At the nose of a 320 g toy crawler, this piece takes knocks against walls at about 0.1 m/s and is pushed in by a child without tools. Take the ground under the vehicle's middle as datum, with the nose toward -y. The chassis' front wall has its outer face at y -80 and is 1.1 mm thick; a slot in it spans x ±9.1 and z 24.3 to 26.2, and a shelf 24 mm wide reaches 9.5 mm ahead, level with the slot's floor. The removable body hangs in front of that wall: its 1.1 mm skin stands at y -90.8 in the middle and curves back 7.5 mm by x ±38.4, with its lower edge at z 26.3. Nothing may stand ahead of y -96. Yearly need: 20,000.

The fixing lies behind a skin that comes off, so the bumper must pass under that skin and hold to the chassis alone. One ABS moulding does it.

A foot 1.8 mm thick rests on the shelf and runs under the skin's edge with 0.2 mm to spare. Two tabs, 1.2 mm thick, enter the slot and catch behind the wall with 0.5 mm barbs. Slits free each tab over about 9.3 mm to its barb, so the snap strains it 1.5 × 1.2 × 0.5 / 9.3² = 1%, which ABS takes.

The front plate is 41 mm wide and 13.4 mm high, and its back follows the skin's curve. A knock from above would tip the plate forward and the foot down, so two ribs stand just behind the skin and bear on it. Their chamfered tops guide the skin as it comes down.

Ten beads, 0.55 mm proud at 4 mm pitch, give the face its ribbed look. All walls draw upward from one parting plane.

CAD program (CadQuery, mm):

```python
"""Bumper."""

from math import radians, tan
import cadquery as cq

DRAFT = 0.6  # degrees, on the plate, its beads and the two ribs
SKIRT_HALF = 38.4
SKIRT_NOSE = -90.5
SKIRT_BOW = 7.5
BARB = 0.5
WALL = 1.1
TUB_FRONT = -80
BUMPER_W, BUMPER_Z0, BUMPER_Z1, BUMPER_NOSE, BUMPER_BOW = 41, 24.3, 37.7, -92.3, 1
BUMPER_RIBS, BUMPER_PITCH, BUMPER_RIB_D, BUMPER_RIB_H, BUMPER_FOOT = 10, 4, 6, 0.55, 1.8
TAB_X, TAB_T, TAB_SLIT, TAB_FREE = 9, 1.2, 1.3, 8  # the bumper's barbed tabs
PROP_X, PROP_Y, PROP_LEAD_IN = 15, (-88, -82), (2, 3)  # two ribs stand behind the shell's skirt, and keep a knock from levering the bumper down


def slope(angle):
    return tan(radians(angle))


def rib(xs, ys, root, tip, draft=DRAFT):
    """An upright block that spans xs and ys at the height tip, and thickens toward root."""
    grow = 2 * abs(tip - root) * slope(draft)
    width, depth = abs(xs[1] - xs[0]), abs(ys[1] - ys[0])
    return (
        cq.Workplane("XY", origin=(sum(xs) / 2, sum(ys) / 2, root))
        .rect(width + grow, depth + grow)
        .workplane(offset=tip - root)
        .rect(width, depth)
        .loft(ruled=True)
    )


def about(middle, width):
    return middle - width / 2, middle + width / 2


half, height = BUMPER_W / 2, BUMPER_Z1 - BUMPER_Z0
inside = SKIRT_NOSE - 0.45
wall_out, wall_in = TUB_FRONT - 0.2, TUB_FRONT + WALL + 0.05
base = cq.Workplane("XY", origin=(0, 0, BUMPER_Z0))

bow = SKIRT_BOW * (half / SKIRT_HALF) ** 2
outline = (
    base.moveTo(-half, BUMPER_NOSE + BUMPER_BOW)
    .threePointArc((0, BUMPER_NOSE), (half, BUMPER_NOSE + BUMPER_BOW))
    .lineTo(half, inside + bow)
    .threePointArc((0, inside), (-half, inside + bow))
    .close()
    .val()
)
top = outline.offset2D(-height * slope(DRAFT), "intersection")[0].translate(cq.Vector(0, 0, height))
plate = cq.Workplane(obj=cq.Solid.makeLoft([outline, top], True))

tab = [(TAB_X - TAB_T, wall_out - 1), (TAB_X, wall_out - 1), (TAB_X, wall_in), (TAB_X + 0.1 + BARB, wall_in), (TAB_X + 0.1 + BARB, wall_in + 0.4), (TAB_X - 0.3, wall_in + 2.6), (TAB_X - TAB_T, wall_in + 2.6)]

front, prop_top, (back, down) = PROP_Y[0], BUMPER_Z1 - 3, PROP_LEAD_IN
lead_in = (
    cq.Workplane("YZ")
    .polyline([(front - back, prop_top - 2 * down), (front + 2 * back, prop_top + down), (front - back, prop_top + down)])
    .close()
    .extrude(half)
)
prop = rib(about(PROP_X, WALL), PROP_Y, BUMPER_Z0 + 0.5, prop_top).cut(lead_in)

foot = (
    cq.Workplane("XY", origin=(0, 0, BUMPER_Z0))
    .moveTo(-half, BUMPER_NOSE + BUMPER_BOW)
    .threePointArc((0, BUMPER_NOSE), (half, BUMPER_NOSE + BUMPER_BOW))
    .lineTo(half, wall_out)
    .lineTo(-half, wall_out)
    .close()
    .extrude(BUMPER_FOOT)
)
slits = (
    cq.Workplane("XY", origin=(0, 0, BUMPER_Z0))
    .pushPoints([(side * x, wall_out) for side in (1, -1) for x in (TAB_X + TAB_SLIT / 2, TAB_X - TAB_T - TAB_SLIT / 2)])
    .rect(TAB_SLIT, 2 * TAB_FREE)
    .extrude(BUMPER_FOOT)
)
tongue = (
    cq.Workplane("XY", origin=(0, wall_out, BUMPER_Z0))
    .box(2 * (TAB_X - TAB_T - TAB_SLIT), 7, BUMPER_FOOT, centered=(True, True, False))
    .edges("|Z and >Y")
    .fillet(1)
)
bumper = foot.cut(slits).union(tongue)
for side in (1, -1):
    barbed = (
        cq.Workplane("XY", origin=(0, 0, BUMPER_Z0))
        .polyline([(side * x, y) for x, y in tab])
        .close()
        .extrude(BUMPER_FOOT)
    )
    bumper = bumper.union(barbed)

bumper = bumper.union(plate).union(prop).union(prop.mirror("YZ"))

for k in range(BUMPER_RIBS):
    x = (k - (BUMPER_RIBS - 1) / 2) * BUMPER_PITCH
    face = BUMPER_NOSE + BUMPER_BOW * (x / half) ** 2
    cone = cq.Solid.makeCone(
        BUMPER_RIB_D / 2,
        BUMPER_RIB_D / 2 - height * slope(DRAFT),
        height - 0.2,
        pnt=cq.Vector(x, face - BUMPER_RIB_H + BUMPER_RIB_D / 2, BUMPER_Z0),
    )
    behind = (
        cq.Workplane("XY", origin=(x, face + 0.5, BUMPER_Z0))
        .box(2 * BUMPER_RIB_D, BUMPER_RIB_D, height, centered=(True, False, False))
    )
    bead = cq.Workplane(obj=cone).edges(">Z").fillet(1.2).cut(behind)
    bumper = bumper.union(bead)

result = bumper
```
